On each end of each of nine stator teeth, an insulating piece must carry the coil over the edge of the steel and keep the wire in its place; at 18 a motor, that makes 1,080,000 a year. With radii from the motor's axis and heights from the stack's end face, the tooth is 3 mm wide from radius 10.7 to 15.8 mm, the stator's bore has a radius of 9.7 mm and the housing's 17.75 mm. Slot liners 0.2 mm thick stand out 1.3 mm beside the tooth; the coil builds up to 2.7 mm thick. At one end a board 0.8 mm thick must rest 4.4 mm up, located by slots 1.4 mm wide that run outward, their round inner ends centred at radius 16.4 mm. The winding runs at about 110 °C from rectified 220 V mains and is later potted.

A million small insulators a year, hot and next to live wire, call for injection moulding in flame-retardant PBT-GF30. The mould parts at the face that lies on the tooth, and the walls have 0.5° of draft.

The piece is a saddle. Its bridge is 3 mm wide, like the tooth, so the liners stand up on either side of it. It is 1.5 mm high, which covers their 1.3 mm and keeps the wire that far from the steel's edge.

The coil then reaches 1.5 + 2.7 = 4.2 mm, so both end walls are 4.4 mm high. The outer wall, 8.8 mm wide, runs from radius 15.8 to 17 mm and stays 0.75 mm clear of the housing. The inner wall starts at radius 9.8 mm, just behind the bore.

A peg 1 mm thick and 0.8 mm high on the outer wall locates the board. Every piece has it, so one shape serves both ends.

CAD program (CadQuery, mm):

```python
"""Tooth insulator."""

import math
import cadquery as cq

TOOTH, SHOE_BACK, TOOTH_ROOT, ROOT_FLAT = 3, 10.7, 15.8, 4.4
LINER = 0.2
INSULATOR_BASE, INSULATOR_HEIGHT, INSULATOR_DRAFT = 1.5, 4.4, 0.5  # the wire passes 1.5 from the tooth's edge, and resin fills that way
INSULATOR_INSIDE, INSULATOR_OUTSIDE, INSULATOR_WING = 9.8, 17, (0.4, 0.6)
PEG_D, PEG_HEIGHT, PEG_AT = 1, 0.8, 16.4


def make_tooth_insulator():
    """One end of a coil former: it lies on the tooth, between the ends of two liners."""
    half, (back, wing) = TOOTH / 2, INSULATOR_WING
    shoe = [(INSULATOR_INSIDE, half + wing), (SHOE_BACK - back, half + wing), (SHOE_BACK, half)]
    inner_wall = (
        cq.Workplane("XY")
        .polyline([(x, -y) for x, y in shoe] + shoe[::-1])
        .close()
        .extrude(INSULATOR_HEIGHT, taper=INSULATOR_DRAFT)
    )
    corner = math.sqrt(INSULATOR_OUTSIDE**2 - ROOT_FLAT**2)
    outer_wall = (
        cq.Workplane("XY")
        .moveTo(TOOTH_ROOT, -ROOT_FLAT)
        .lineTo(corner, -ROOT_FLAT)
        .threePointArc((INSULATOR_OUTSIDE, 0), (corner, ROOT_FLAT))
        .lineTo(TOOTH_ROOT, ROOT_FLAT)
        .close()
        .extrude(INSULATOR_HEIGHT, taper=INSULATOR_DRAFT)
    )
    base = cq.Workplane("XY", origin=(SHOE_BACK - LINER, 0, 0)).box(
        TOOTH_ROOT - SHOE_BACK + 2 * LINER, TOOTH, INSULATOR_BASE, centered=(False, True, False)
    )
    peg = cq.Workplane("XY", origin=(PEG_AT, 0, INSULATOR_HEIGHT)).circle(PEG_D / 2).extrude(PEG_HEIGHT)
    return inner_wall.union(base).union(outer_wall).union(peg)


result = make_tooth_insulator()
```
